The forearm carries a robot's wrist in a fork and houses both wrist motors. Datum: the wrist centre, with the bend axis along y and the elbow toward +x.

The wrist is 67 mm wide. Its nose, Ø62, ends 77 mm from the centre and bends 125° each way. At y = 34 it hangs on a reducer with eight M3 on Ø44; a Ø38 bearing carrier with the same screws enters from each side.

Two motors, 40 mm square and 80 mm long, lie along y, facing opposite ways. Each drives a pulley on the bend axis by a belt with 106.5 mm between centres.

The rear face at x = 190 bolts to a Ø110 flange: four M4 at y = ±8, z = ±50.5, and a Ø4 dowel at z = -49.5. A cable bundle enters there through a Ø24 hub. Beside it, at y = z = -13.4, passes a Ø8 grease fitting.

A Ø3 dowel at x = 22, z = 0 clocks the reducer, and a Ø3 pin through the other cheek at x = 0, z = 31 finds the bend's zero. Each motor hangs on a plate, held by three M3 on a seat at y = ±39. A cover closes each side at y = ±45 with five M4: at x = -33, z = 0; x = 57, z = ±39; and x = 180, z = ±37. The cables are tied to a strip on two M3 at x = 163, z = ±25, and earthed by an M4 at x = 77.5, z = -25 on the +y side.

Peak torques: 25 N m in bend, 54 in roll, 113 bending the rear flange. Keep it light. 800 a year.

I start from the bent wrist. At 125° the nose's corner comes back to 77 cos 55° + 31 sin 55° = 69.6 mm, so the fork's root lies at 73. The motor room begins at 82, behind a 9 mm wall.

The motors lie one above the other, 20.5 mm either side of the centre line, with 1 mm between them. The room is open on both sides, so each motor and belt is reached from its own side. Top and bottom walls taper from 5.2 mm in the middle to 3.6 mm at the open sides.

The piece is sand cast in A356, with the fork cored and then milled to its 68 mm gap. Both Ø38 seats of the bend axis are bored in line from one side, so the reducer and the opposite bearing share one axis.

At the rear, the casting spreads into a round flange. The four M4 screws sit above and below the box in milled pockets, so the motors can stay in when the forearm comes off.

The part in FreeCAD (millimetres):

```python
"""Forearm."""

import FreeCAD as App
import Part
from FreeCAD import Vector
from math import acos, atan2, cos, degrees, hypot, radians, sin, sqrt, tan

X, Y, Z = Vector(1, 0, 0), Vector(0, 1, 0), Vector(0, 0, 1)
DRAFT = 1.5
STOCK = 2.5
LEAD_IN = 0.5
PITCH = {3: 0.5, 4: 0.7, 5: 0.8, 6: 1, 8: 1.25, 10: 1.5, 12: 1.75}
CLEAR = {3: 3.4, 4: 4.5, 5: 5.5, 6: 6.6}
DRILL_POINT = 140

SIZE_17_RECESS = 47
SIZE_14_RECESS, SIZE_14_SCREW, SIZE_14_INNER = 38, 3, (44, 8)
SMALL_LAND, SMALL_TUBE = 22, 18
SMALL_HUB = SMALL_TUBE + 6
DOWEL = 4
INLET_ANGLE = 45
PIPE_HOLE = 8.5
TIE_SPAN = 50
NOSE_R = 55
FORK_R = 40
FORK_GAP = 34
FORK_ROOT = 73
FORE_HIGH = 46.8
FORE_SIDE = 45
FORE_END = 190
FORE_ROOM = (82, 179, 41.6)
FORE_FLANGE = 5
SEAT = 39
FORE_SCREWS = [(-33, 0), (57, 39), (57, -39), (180, 37), (180, -37)]
ROLL_DOWEL, B_ZERO = 49.5, (0, 31)
ROLL_SCREWS = [(y, z) for y in (-8, 8) for z in (-50.5, 50.5)]
FORE_TIE, FORE_TIE_FACE, FORE_POST = 163, 5, 9  # the posts for the motor plates and the tie are at most twice as thick as the wall
BELT_PITCH = 3
BELT_LENGTH = 285
PULLEY_TEETH = 24
MOTOR_Z = 20.5
BELT_SPAN = (BELT_LENGTH - PULLEY_TEETH * BELT_PITCH) / 2
MOTOR_X = sqrt(BELT_SPAN ** 2 - MOTOR_Z ** 2)
PLATE_SLOTS = [(-26.5, 0), (37, -3), (37, 12)]
CARRIER_FLANGE = 52
FORE_EARTH = (77.5, -25)
EARTH_THREAD = 6.5


def ring(d, count, start=0.0, centre=(0, 0)):
    return [polar(d / 2, start + 360 * k / count, centre) for k in range(count)]


def polar(r, angle, centre=(0, 0)):
    return centre[0] + r * cos(radians(angle)), centre[1] + r * sin(radians(angle))


def bolts(circle, centre=(0, 0)):
    """A bolt circle (diameter, count) that straddles its axes."""
    return ring(*circle, 180 / circle[1], centre)


def on_x(x, points):
    return [Vector(x, y, z) for y, z in points]


def on_y(y, points):
    return [Vector(x, y, z) for x, z in points]


def frame(origin, x_dir, z_dir):
    return App.Placement(origin, App.Rotation(x_dir, z_dir.cross(x_dir), z_dir, "ZXY"))


def side(y):
    """The plane at y on which points read (x, z); heights on it run toward -y."""
    return frame(Y * y, X, -Y)


def oblong(x0, x1, y0, y1, r=0):
    return [(x0, y0, r), (x1, y0, r), (x1, y1, r), (x0, y1, r)]


def bends(corners):
    """For each corner (x, y, radius) of an anticlockwise outline: its place, the ways in and out, and its radius."""
    places = [Vector(x, y, 0) for x, y, _ in corners]
    return [(p, (p - places[k - 1]).normalize(), (places[(k + 1) % len(places)] - p).normalize(), corners[k][2]) for k, p in enumerate(places)]


def inset(corners, by):
    moved = []
    for p, way_in, way_out, r in bends(corners):
        q = p + Z.cross(way_in + way_out) * (by / (1 + way_in.dot(way_out)))
        moved.append((q.x, q.y, r and max(r - (by if way_in.cross(way_out).z > 0 else -by), 1)))
    return moved


def outline(corners, plane):
    """The wire through corners (x, y, radius)."""
    arcs, edges = [], []
    for p, way_in, way_out, r in bends(corners):
        half_turn = acos(way_in.dot(way_out)) / 2
        reach = r * tan(half_turn)
        middle = p + (way_out - way_in).normalize() * (r / cos(half_turn) - r)
        arcs.append((p - way_in * reach, middle, p + way_out * reach))
    for k, (start, middle, end) in enumerate(arcs):
        if (start - arcs[k - 1][2]).Length > 1e-5:
            edges.append(Part.LineSegment(arcs[k - 1][2], start).toShape())
        if (end - start).Length > 1e-5:
            edges.append(Part.Arc(start, middle, end).toShape())
    wire = Part.Wire(edges)
    wire.Placement = plane
    return wire


def prism(corners, plane, height):
    return Part.Face(outline(corners, plane)).extrude(plane.Rotation.multVec(Z) * height)


def drafted(corners, plane, *heights, draft=DRAFT):
    """A body that narrows from the plane to each height."""
    levels = [outline(inset(corners, abs(h) * tan(radians(draft))), plane * App.Placement(Z * h, App.Rotation())) for h in sorted((0, *heights))]
    return Part.makeLoft(levels, True, True)


def holes(kind, d, depth, at, out):
    """Like holes that open at the points toward out. kind: drill, tap, ream, spot or sink (flat floor, milled or drilled) or seat (a fit, with a lead-in)."""
    pitch = PITCH.get(d, 0)
    drill_d = d - {"tap": pitch, "ream": 0.2}.get(kind, 0)
    drill_depth = depth + {"tap": 2 * pitch, "ream": 1}.get(kind, 0)
    tip = drill_depth + drill_d / 2 / tan(radians(DRILL_POINT / 2))
    r, pilot = d / 2, drill_d / 2
    mouth = [(r + LEAD_IN, 0), (r, -LEAD_IN)] if kind == "seat" else [(r, 0)]
    floor = [(0, -depth)] if kind in ("spot", "sink", "seat") else [(0, -tip)]
    core = [(pilot, -depth), (pilot, -drill_depth)] if pilot < r else []
    section = [(0, 0), *mouth, (r, -depth), *core, *floor, (0, 0)]
    tool = Part.Face(Part.makePolygon([Vector(x, 0, z) for x, z in section])).revolve(Vector(0, 0, 0), Z, 360)
    return [tool.transformed(App.Placement(p, App.Rotation(Z, out)).toMatrix()) for p in at]


CENTRE = [(0, 0)]
SMALL_INLET = polar((SMALL_LAND + 8 + SIZE_17_RECESS) // 4, INLET_ANGLE)


def boss(place, way, r, reach=30):
    """The outline of the metal round a screw, which runs into the wall toward the angle way."""
    return [(*polar(hypot(x, y), way + degrees(atan2(y, x)), place), corner) for x, y, corner in oblong(-r, reach, -r, r, r)]


FORK_TAPER = 5.5
FORK_CORNER = FORK_R * tan(radians(45 - FORK_TAPER / 2))
FORK_FULL = (FORE_HIGH * cos(radians(FORK_TAPER)) - FORK_R) / sin(radians(FORK_TAPER))
FORE_OUTLINE = [(-FORK_R, -FORK_CORNER, FORK_R), (FORK_FULL, -FORE_HIGH, 100), (FORE_END + 8, -FORE_HIGH, 0),
                (FORE_END + 8, FORE_HIGH, 0), (FORK_FULL, FORE_HIGH, 100), (-FORK_R, FORK_CORNER, FORK_R)]
FORE_WINDOW = oblong(FORE_ROOM[0], FORE_ROOM[1], -FORE_ROOM[2], FORE_ROOM[2], 2)
MOTOR_POST = MOTOR_X + PLATE_SLOTS[1][0]
FORE_TIE_HOLES = [(FORE_TIE, z * TIE_SPAN / 2) for z in (-1, 1)]
# pockets are milled down to a plane floor
FORK_POCKET = prism(oblong(-FORK_R - 20, FORK_ROOT, -FORK_GAP, FORK_GAP, 10.5), frame(Z * (FORE_HIGH + 1), X, -Z), 2 * FORE_HIGH + 2)
PLATE_POCKETS = [prism(oblong(MOTOR_X - 35, MOTOR_X + 46, -MOTOR_Z - 21.3, -MOTOR_Z + 21.3, 4.5), frame(Y * way * SEAT, X, Y * way), FORE_SIDE - SEAT) for way in (1, -1)]
HEAD_POCKETS = [prism(oblong(FORE_END - 22, FORE_END - FORE_FLANGE, -36, 36, 5.5), frame(Z * way * FORE_HIGH, X, Z * way), 10) for way in (1, -1)]
FORE_TIE_THREADS = holes("tap", 3, 7, on_y(FORE_TIE_FACE, FORE_TIE_HOLES), Y)
FORE_EARTH_HOLE = holes("tap", 4, EARTH_THREAD, on_y(FORE_SIDE, [FORE_EARTH]), Y)
FORE_HOLES = [
    *(tools for way in (1, -1) for tools in (  # both seats of the B axis are bored in line from +y
        holes("spot", CARRIER_FLANGE + 2, FORE_SIDE - SEAT, on_y(way * FORE_SIDE, CENTRE), Y * way),
        holes("seat", SIZE_14_RECESS, 2 * SEAT + 1 if way > 0 else SEAT - FORK_GAP, on_y(way * SEAT, CENTRE), Y * way),
        holes("tap", 4, 7.5, on_y(way * FORE_SIDE, FORE_SCREWS), Y * way),
        holes("tap", 3, 8, on_y(way * SEAT, [(MOTOR_X + x, way * (MOTOR_Z + z)) for x, z in PLATE_SLOTS]), Y * way))),
    holes("drill", CLEAR[3], 6, on_y(SEAT, bolts(SIZE_14_INNER)), Y),
    holes("ream", SIZE_14_SCREW, 6, on_y(SEAT, [(SIZE_14_INNER[0] / 2, 0)]), Y),
    holes("ream", 3, FORE_SIDE - FORK_GAP + 1, on_y(-FORE_SIDE, [B_ZERO]), -Y),
    holes("ream", DOWEL, FORE_FLANGE + 1, on_x(FORE_END, [(0, -ROLL_DOWEL)]), X),
    holes("tap", 3, 6.5, on_y(-SEAT, bolts(SIZE_14_INNER)), -Y),
    holes("spot", 10, 2, on_y(FORE_TIE_FACE + 2, FORE_TIE_HOLES), Y), FORE_EARTH_HOLE,
    holes("seat", SMALL_HUB, FORE_END - FORE_ROOM[1] + 1, on_x(FORE_END, CENTRE), X),
    holes("drill", PIPE_HOLE, FORE_END - FORE_ROOM[1] + 1, on_x(FORE_END, [(-SMALL_INLET[0], -SMALL_INLET[1])]), X),
    holes("drill", CLEAR[4], FORE_FLANGE + 1, on_x(FORE_END, ROLL_SCREWS), X)]


def forearm_casting():
    """The casting, with its joint faces machined."""
    half, r = FORE_SIDE + STOCK, FORE_POST / 2
    room = drafted(FORE_WINDOW, side(0), -half, half, draft=-1)
    for p, way in zip(FORE_SCREWS[3:], (90, 270)):
        room = room.cut(drafted(boss(p, way, 6), side(0), -half, half, draft=1))
    for way in (1, -1):
        parting = frame(Vector(0, 0, 0), X, Y * way)
        room = room.cut(drafted(oblong(MOTOR_POST - r, MOTOR_POST + r, -50, -11, r), parting, SEAT + 2, draft=1))
        room = room.cut(drafted(oblong(FORE_TIE - r, FORE_TIE + r, -50, r - TIE_SPAN / 2, r), parting, -6.5, 6.5))
    body = drafted(FORE_OUTLINE, side(0), -60, 60, draft=1)
    section = [(0, FORE_END - FORE_FLANGE - 4.5), (NOSE_R, FORE_END - FORE_FLANGE - 1.6), (NOSE_R, FORE_END + 6), (0, FORE_END + 6)]
    nose = Part.Face(Part.makePolygon([Vector(x, y, 0) for y, x in section + section[:1]])).revolve(Vector(0, 0, 0), X, 360)
    faced = Part.makeBox(FORE_END + 60, 2 * FORE_SIDE, 140, Vector(-60, -FORE_SIDE, -70))
    return body.fuse(nose).common(faced).cut(room).removeSplitter()


forearm = forearm_casting()
for pocket in (FORK_POCKET, *PLATE_POCKETS, *HEAD_POCKETS):
    forearm = forearm.cut(pocket)
for tools in (*FORE_HOLES, FORE_TIE_THREADS):
    forearm = forearm.cut(tools)

result = forearm.removeSplitter()
Part.show(result)
```
